- Right-hand upright of a turning column: carries one end of a robot arm's shoulder.
- Datum: x forward from the turret's axis, z from the ground. Inner face 78.5 mm from the column's middle.
- Welded to: a foot plate, top at z 453, x ±125, with a 3 mm skirt inside its edge; a back plate, x −123 to −113, z 492 to 1,027; a hood behind the head, back to x −160, z 1,027 to 1,092.
- Shoulder: 35 mm pin at (−100, 1,060), its head held by three M5 on a 48 mm circle.
- Pump deck: M6 at x −55 and 75, z 502. Collar: M5 at x −85 and −5, z 810.
- Front cover: inner face slopes from x 123 at z 489 to x 43 at z 789; screwed on at z 547, 634 and 716.
- Cables cross at the foot.
- Load: 23 kN at the pin with the lift cylinders at relief pressure, when they push back as hard on lugs on the back plate at (−45, 870); in normal work, half of 2,100 N m at the foot.
- Rain. Ten a year.

Everything here lies in one plane, so a single plate does the job: 10 mm S355, laser-cut, tapped and welded in. At the pin, 23 kN on 35 × 10 mm gives 66 MPa. The lift cylinders push back 190 mm lower, so the plate also bends there: 4,370 N m on a section of 143 × 10 mm gives 128 MPa, a little over a third of what S355 yields at.

The outline follows its neighbours. The front edge slopes with the cover, and three blind M5 threads go straight into it, so the cover needs no brackets there. The head leans back over the shoulder and keeps 14.5 mm of steel above the pin.

An arch 84 mm wide and 34 mm high at the foot lets cables cross. It leaves two legs of about 70 mm each. With 1,050 N m on this plate they see roughly 13 MPa. At relief pressure the 4,370 N m runs on down to the foot and makes that 54 MPa, so the arch still costs little. A tapered window with 20 mm corners opens the middle.

Welding pulls the two uprights out of line. The shoulder's seat is therefore bored afterwards, through both in one setting. The column is painted against the rain, with seat and threads masked.

The model, in build123d:

```python
"""Right cheek. x and z are the brief's; y = 0 is the plate's mid-thickness, 83.5 mm from the column's middle."""

import math
from build123d import *

PITCH = {3: 0.5, 4: 0.7, 5: 0.8, 6: 1, 8: 1.25, 10: 1.5, 12: 1.75, 14: 1.5, 16: 1.5, 20: 1.5, 22: 1.5, 30: 1.5}  # ISO 261; fine from M14
CLEAR = {3: 3.4, 4: 4.5, 5: 5.5, 6: 6.6, 8: 9, 10: 11, 12: 13.5}  # ISO 273
FOOT_Z = 441
FOOT_T = 12
FOOT_TOP = FOOT_Z + FOOT_T
FOOT_HALF = (125, 160)
SKIRT_T = 3
SHROUD_Z = (489, 789)
SHROUD_TOP = (45, 112)
SHROUD_T = 2
CHEEK_T = 10
BACK_X = -FOOT_HALF[0] + SHROUD_T
BACK_TOP = 1027
HOOD_X = -160
HEAD_TOP = 1092
CHEEK_WINDOW = [(-80, 620, 20), (40, 620, 20), (10, 745, 20), (-80, 745, 20)]
FRONT_SCREWS = (60, 150, 235)
COLLAR_Z = (791, 845)
COLLAR_SCREWS = [(-85, 810), (-5, 810)]
PUMP_DECK_Z = 496
PUMP_DECK_T = 12
PUMP_DECK_SCREWS = (-55, 75)
PUMP_Z = PUMP_DECK_Z + PUMP_DECK_T
CASE_AT = (-22, 589)
CASE_SCREWS = [(x, y) for x in (-76, 76) for y in (-71, 71)]
SHOULDER = (-100, 1060)
SHOULDER_HINGE = dict(pin=35, head=62, head_t=6, pcd=48, long=37, bush=39, flange=47, flange_t=2, spigot=48, boss=54, boss_long=24)
PIN_D = 20
LIFT_PIN = (-45, 870)
CUT = Mode.SUBTRACT


def spot(axis, point, along):
    """The place of a point (y, z), (x, z) or (x, y) at a coordinate along x, y or z."""
    return Vector(*point[:"xyz".index(axis)], along, *point["xyz".index(axis):2])


def circle_of(pcd, count, start=0, centre=(0, 0)):
    angles = count if isinstance(count, list) else [start + 360 * k / count for k in range(count)]
    return [(centre[0] + pcd / 2 * math.cos(math.radians(a)), centre[1] + pcd / 2 * math.sin(math.radians(a))) for a in angles]


def outline(points):
    """A sketch through corners (u, v) or (u, v, radius)."""
    corners = [p[:2] for p in points]
    if sum(a[0] * b[1] - a[1] * b[0] for a, b in zip(corners, corners[1:] + corners[:1])) < 0:
        corners.reverse()
    with BuildSketch() as sketch:
        Polygon(*corners, align=None)
        for u, v, radius in [p for p in points if len(p) > 2 and p[2]]:
            fillet(sketch.vertices().sort_by_distance((u, v, 0))[0], radius)
    return sketch.sketch


def slab(axis, sketch, a, b, mode=Mode.ADD):
    """Extrudes a sketch along x, y or z, from a to b."""
    plane = {"x": Plane.YZ.offset(a), "y": Plane.XZ.offset(-a), "z": Plane.XY.offset(a)}[axis]
    extrude(plane * sketch, amount=abs(b - a), dir=spot(axis, (0, 0), math.copysign(1, b - a)), mode=mode)


def rounds(axis, points, d, a, b, mode=Mode.ADD):
    with Locations(*[Plane(spot(axis, p, (a + b) / 2), z_dir=spot(axis, (0, 0), 1)) for p in points]):
        Cylinder(d / 2, abs(b - a), mode=mode)


def holes(axis, points, d, a, b):
    rounds(axis, points, d, a, b, CUT)


def tapped(axis, points, size, mouth, floor):
    """Blind threads, each with its core hole three pitches deeper."""
    holes(axis, points, size, mouth, floor)
    holes(axis, points, size - PITCH[size], floor, floor + math.copysign(3 * PITCH[size], floor - mouth))


def where(frame, *point):
    return (frame * Pos(*point)).position


def side_view(frame, x, z=0):
    point = where(frame, x, 0, z)
    return point.X, point.Z


FRONT_LEAN, SIDE_LEAN = [math.degrees(math.atan2(a - b, SHROUD_Z[1] - SHROUD_Z[0])) for a, b in zip(FOOT_HALF, SHROUD_TOP)]
FRONT_FACE = Pos(FOOT_HALF[0], 0, SHROUD_Z[0]) * Rot(0, -FRONT_LEAN, 0)  # on the column: x out of the face, z up it
left = False

foot_back = SKIRT_T + 6 - FOOT_HALF[0]
edge = [(foot_back, FOOT_TOP), (-42, FOOT_TOP), (-42, FOOT_TOP + 34, 14), (42, FOOT_TOP + 34, 14), (42, FOOT_TOP), (112, FOOT_TOP),  # an arch for the cables
        side_view(FRONT_FACE, -SHROUD_T, 35), side_view(FRONT_FACE, -SHROUD_T, 250), side_view(FRONT_FACE, -SHROUD_T - 1.5, 300), (28, COLLAR_Z[1]), (-28, HEAD_TOP, 10), (HOOD_X, HEAD_TOP, 4), (HOOD_X, BACK_TOP, 4),
        (BACK_X + 2, BACK_TOP), (BACK_X + 2, SHROUD_Z[0] + 3), (foot_back, SHROUD_Z[0])]
with BuildPart() as cheek:
    slab("y", outline(edge), -CHEEK_T / 2, CHEEK_T / 2)
    slab("y", outline(CHEEK_WINDOW), -CHEEK_T, CHEEK_T, CUT)
    holes("y", [SHOULDER], SHOULDER_HINGE["pin"], -CHEEK_T, CHEEK_T)
    holes("y", circle_of(SHOULDER_HINGE["pcd"], 3, 30, SHOULDER) + COLLAR_SCREWS, 5, -CHEEK_T, CHEEK_T)
    holes("y", [(x, PUMP_Z - PUMP_DECK_T / 2) for x in PUMP_DECK_SCREWS], CLEAR[6], -CHEEK_T, CHEEK_T)
    with Locations(FRONT_FACE):
        tapped("x", [(0, z) for z in FRONT_SCREWS], 5, -SHROUD_T, -SHROUD_T - 12)
    if left:
        holes("y", [LIFT_PIN], PIN_D + 4, -CHEEK_T, CHEEK_T)  # the lift pin goes in here
        holes("y", [(CASE_AT[0] + x, CASE_AT[1] + z) for x, z in CASE_SCREWS], CLEAR[5], -CHEEK_T, CHEEK_T)

result = cheek.part
```
